- Joins a floor lamp's upright tube to its base and lets two leads, each 1.8 mm across, pass down the middle.
- Datum: the base's top face, z = 0.
- Above: a steel tube, 16 mm outside and 14.0 mm bore, stands upright with its end at z = +6.
- Below: a 10.5 mm hole through 5.0 mm of sheet and iron, then a toothed washer 0.9 mm thick and an M10x1 nut 3 mm high. Free depth under z = 0 is about 14 mm, and the leads turn sideways there.
- Worst load: about 12 N m of bending, when a hand presses down with 50 N on the shade's rim, up to 0.24 m in front of the tube. The tube stands near the back of the base, so the lamp does not tip first.
- Visible above the base; black, indoors.
- Yearly need: 20,000.

A round piece with a thread, a shoulder and a through bore is a turning job, so it is free-cutting steel bar, which also brazes to the tube.

The upper plug is 13.9 mm across and 12 mm long. In the 14.0 mm bore that leaves 0.1 mm on diameter for silver braze. The tube's end seats on a 20 mm collar, 6 mm high, whose 2 mm edge radius begins just where the tube's wall ends.

The M10x1 stud is 9 mm long: 5.0 of base, 0.9 of washer and 3 of nut make 8.9. Its first 2 mm are relieved to 8.7 mm so the thread can run out before the collar. With the 6 mm bore, this is the weakest section. If it took the whole 12 N m alone, it would see about 240 MPa, which is near yield once brazing has softened the steel. But the nut holds the collar down on the base, which pushes back about 8 mm from the axis, so the load pulls the stud with about 1.5 kN, or 48 MPa.

Both mouths of the bore are countersunk so that no sharp edge meets the leads.

The model, in FreeCAD:

```python
"""Foot."""

import FreeCAD as App
import Part
from FreeCAD import Vector
from math import sqrt

FOOT_D, FOOT_H, FOOT_EDGE = 20, 6, 2
LAMP_THREAD = 10
RELIEF_L, RELIEF_DEPTH = 2, 0.65                # thread relief
STUD_L, STUD_BORE = 9, 6
INSERT_D = 13.9
INSERT_L = 12
CHAMFER = 0.6

top, r, stud, root = FOOT_H + INSERT_L, INSERT_D / 2, LAMP_THREAD / 2, LAMP_THREAD / 2 - RELIEF_DEPTH
bore = STUD_BORE / 2

lower = Part.makePolygon([
    Vector(bore + CHAMFER, 0, -STUD_L),
    Vector(stud - CHAMFER, 0, -STUD_L),
    Vector(stud, 0, CHAMFER - STUD_L),
    Vector(stud, 0, -RELIEF_L),
    Vector(root, 0, -RELIEF_L),
    Vector(root, 0, 0),
    Vector(FOOT_D / 2, 0, 0),
    Vector(FOOT_D / 2, 0, FOOT_H - FOOT_EDGE),
])
mid = FOOT_EDGE * (1 - sqrt(0.5))
edge = Part.Arc(
    Vector(FOOT_D / 2, 0, FOOT_H - FOOT_EDGE),
    Vector(FOOT_D / 2 - mid, 0, FOOT_H - mid),
    Vector(FOOT_D / 2 - FOOT_EDGE, 0, FOOT_H),
).toShape()
upper = Part.makePolygon([
    Vector(FOOT_D / 2 - FOOT_EDGE, 0, FOOT_H),
    Vector(r, 0, FOOT_H),
    Vector(r, 0, top - CHAMFER),
    Vector(r - CHAMFER, 0, top),
    Vector(bore + CHAMFER, 0, top),
    Vector(bore, 0, top - CHAMFER),
    Vector(bore, 0, CHAMFER - STUD_L),
    Vector(bore + CHAMFER, 0, -STUD_L),
])
profile = Part.Face(Part.Wire(lower.Edges + [edge] + upper.Edges))
foot = profile.revolve(Vector(0, 0, 0), Vector(0, 0, 1), 360)

result = foot
Part.show(result)
```
